- Left end wall of a mower's battery box; it also helps to hang the box, about 300 N on this side, on the frame rail.
- Datum: the box's lower front corner; rearward, then up, in mm.
- Folded tub: front wall at 0, rear wall at 220, floor at 0 up.
- Lid's outer line: level at 255 up from -87 to 80, then down at 30 degrees to 221.5, then upright. Its end should be covered.
- Rail: its outer face lies against this wall ahead of 0, between about 90 and 150 up.
- A frame leg stands ahead of -55, up to 140 high.
- Fan, 80 mm, centred at (95, 123), four M4 screws on a 71.5 mm square. A 5 mm foam filter lies between it and the wall. Keep fingers and stones out.
- Brow against rain, an angle cut from 4.8 mm plate, welded on outside: from 115 to 155, its underside at 167 up; at its rear end a leg, 10 mm wide, runs down to 93.
- Snap-in gauge, body 47.8 × 23.8 mm, at (35, 215).
- Rain and vibration; powder coated after welding; 400 a year.

One flat plate can be wall, lid stop and bracket at once. Its upper and rear edges follow the lid's outer line, so the lid's end is covered and nothing stands out.

In front, the plate runs on to -55 and lies on the rail there, where it is welded. Above the leg it steps forward to cover the lid's front end. The step begins at 147 up, 7 mm over the leg.

S235 of 2.28 mm is ample for 300 N in its own plane, and thick enough to weld to the rail without burning through.

Five slots of 60 × 7 mm let the fan breathe. They open about 2,080 mm², and 7 mm keeps out a finger and the larger stones; smaller ones end in the filter. Four 4.5 mm holes take the fan's screws, and a 48.2 × 24.2 mm window takes the gauge with 0.2 mm a side while the plate is bare.

Powder coat puts about 0.08 mm on each edge of that window and leaves the gauge 0.12 mm a side. A window of 48 × 24 mm would leave it only 0.02 mm.

Rain is not kept out yet. The slots run from 65 to 125, but the brow starts at 115, so water running down the wall enters along 50 of their 60 mm. The brow's designer is asked to bring it forward to 35, with a leg down to 93 there too, like the one at its rear. The wall is free there: the leg, from 35 to 45, clears the heads of the fan's front screws, which begin at 55. Without that leg, water runs in under the brow's front end when the mower climbs a slope. Wind can still drive some rain into the filter. The brow is a piece of its own, and the model doesn't show it.

The laser cuts all of it in one program, with no folds.

CAD program (CadQuery, mm):

```python
"""Left box side. x runs rearward and y up, as in the brief, but the box's lower front corner lies at (405, 375); z = 0 is the inner face."""

import math
import cadquery as cq


def tand(angle):
    return math.tan(math.radians(angle))


LEFT, RIGHT = 1, -1
SIDES = (LEFT, RIGHT)
GA16 = 1.52
GA13 = 2.28
CLEAR = {3: 3.4, 4: 4.5, 6: 6.6, 8: 9, 10: 11, 12: 13, 16: 17.5}  # clearance holes by thread
TUBE = 60
REAR_LEG_Y = 320
BOX_Y = (405, 625)
BOX_Z = (375, 630)
ROOF_Y = (318, 485)
ROOF_SLOPE = 30
LID_REAR = BOX_Y[1] + GA16
EAVE_Z = BOX_Z[1] - (LID_REAR - ROOF_Y[1]) * tand(ROOF_SLOPE)
BOX_SIDE = [(REAR_LEG_Y + TUBE / 2, BOX_Z[0], 1), (LID_REAR, BOX_Z[0], 4), (LID_REAR, EAVE_Z, 4), (ROOF_Y[1], BOX_Z[1], 4), (ROOF_Y[0], BOX_Z[1], 4), (298, 596, 6), (304, 560, 6), (REAR_LEG_Y + TUBE / 2, 522, 6)]
VENT, VENT_W, VENT_SLOTS, VENT_PITCH, VENT_SLOT = (500, 498), 60, 5, 11, 7
FAN_HOLES = [(a * 35.75, b * 35.75) for a in SIDES for b in SIDES]
GAUGE, GAUGE_SIZE = (440, 590), (48.2, 24.2)  # the gauge's window, with room for powder coat on its edges


def outline(corners, thickness):
    """A plate from a polygon of (u, v, corner radius)."""
    plate = cq.Workplane("XY").polyline([c[:2] for c in corners]).close().extrude(thickness)
    for u, v, r in corners:
        plate = plate.edges(cq.selectors.NearestToPointSelector((u, v, thickness / 2))).fillet(r)
    return plate


def box_side():
    vent = (
        cq.Workplane("XY")
        .center(*VENT)
        .rarray(1, VENT_PITCH, 1, VENT_SLOTS)
        .rect(VENT_W, VENT_SLOT)
        .extrude(GA13)
        .edges("|Z")
        .fillet(2)
    )
    return outline(BOX_SIDE, GA13).cut(vent)


fan_holes = (
    cq.Workplane("XY")
    .pushPoints([(VENT[0] + u, VENT[1] + v) for u, v in FAN_HOLES])
    .circle(CLEAR[4] / 2)
    .extrude(GA13)
)
gauge_window = (
    cq.Workplane("XY")
    .center(*GAUGE)
    .rect(*GAUGE_SIZE)
    .extrude(GA13)
    .edges("|Z")
    .fillet(3)
)

result = box_side().cut(fan_holes).cut(gauge_window)
```
